The base of a pincer claw whose two jaws are geared together. Coordinates in the plane of its faces: x forward from the wrist, y across, in mm.

- Driven jaw: bolted to a servo's output disc, whose 8.8 hub passes through this piece at (25, −14).
- Second jaw: turns on an M3 screw at (25, 14).
- The jaws' teeth run at a centre distance of 28, with a pressure angle of 25 degrees and 0.5 backlash, since the teeth of each jaw are thinned by 0.25. They must neither bind nor rattle.
- The servo hangs below on four posts with M3 threads, at x = 20 and 30, y = −28.15 and 20.35. Servo and posts have some play of their own.
- Wrist: two tabs below, with M3 screws at (7, ±21).
- Force between the teeth: up to 85 N, when only the second jaw is blocked.
- 1,500 a year.

What matters here is the distance between the two jaws. If the servo's posts located it, their play would go straight into the gear mesh. So the servo's hub runs in a hole of this plate, reamed to 8.9 mm, and the four post holes are 3.4 mm. The servo's ears are loose on the posts, so it centres itself before its nuts are tightened. The second jaw's screw has a close 3.1 mm hole, drilled in the same jig.

Together these hold the 28 mm within about 0.15. At 25 degrees that changes the backlash by 2 × 0.15 × tan 25 = 0.14 mm, so of 0.5 at least 0.36 always remains, and the teeth can't bind. But it can also grow to 0.64, which lets the second jaw shake by 2.6 degrees. No hole in this plate cures that, and teeth thinned by only 0.125 on each jaw would still leave 0.11 to 0.39, or up to 1.6 degrees. Against rattle, a light spring must be added that pulls the second jaw open, strong enough to lift it: the same flanks of the teeth then stay together, in a grip too. The hub's hole also takes the teeth's push, up to 85 N, close to the jaw.

The rest is a flat plate of 2 mm aluminium 5052-H32, laser-cut. Its outline runs round the post holes and reaches back in two lobes over the wrist's tabs. A chamfer on the upper edge of the reamed hole leads the hub in.

The model, in CadQuery:

```python
"""Palm, drawn upside down: z = 0 is its upper face, toward the jaws, and the servo hangs on the side of z = 2."""

import cadquery as cq

T = 2  # all plates
M3_FIT = 3.1
M3_CLOSE = 3.2
M3_CLEAR = 3.4
LEAD_IN = 0.3
SERVO_MID = -10.1  # middle of the case from the output
EAR_PITCH = (48.5, 10)
EAR_HOLES = [(SERVO_MID + i * EAR_PITCH[0] / 2, j * EAR_PITCH[1] / 2) for i in (-1, 1) for j in (-1, 1)]
HORN_HUB = 8.8
PALM_PILOT = HORN_HUB + 0.1  # reamed in one jig with the idle jaw's pivot: the teeth mesh at 28 within 0.15
JAW_X, JAW_Z = 25, 14
FOOT_SCREWS = [(7, -21), (7, 21)]


def outline(corners, thickness):
    """A plate through corners (x, y, radius)."""
    plate = cq.Workplane("XY").polyline([c[:2] for c in corners]).close().extrude(thickness)
    for radius in sorted({c[2] for c in corners}):
        plate = (
            plate.edges("|Z")
            .filter(lambda e: (round(e.Center().x, 3), round(e.Center().y, 3), radius) in corners)
            .fillet(radius)
        )
    return plate


CLAW_EARS = [(JAW_X + y, -JAW_Z - x) for x, y in EAR_HOLES]

palm = outline([(0, -25.5, 1), (10, -25.5, 3), (14.5, -32, 3), (34.5, -32, 3), (34.5, -25, 3), (42.5, -8, 4), (42.5, 8, 4), (33.5, 28, 3), (14.5, 29, 3), (10, 25.5, 3), (0, 25.5, 1),
                (0, 13, 1), (10, 13, 1.5), (10, -13, 1.5), (0, -13, 1)], T)
palm = (
    palm.faces(">Z").workplane(origin=(0, 0, 0))
    .pushPoints([(JAW_X, -JAW_Z)]).hole(PALM_PILOT)
    .pushPoints([(JAW_X, JAW_Z)]).hole(M3_FIT)
    .pushPoints([(39, -4.5), (39, 4.5), (13.5, -23.5)]).hole(M3_CLOSE)
    .pushPoints(CLAW_EARS + FOOT_SCREWS).hole(M3_CLEAR)
)
palm = palm.edges(cq.selectors.NearestToPointSelector((JAW_X, -JAW_Z, 0))).chamfer(LEAD_IN)

result = palm
```
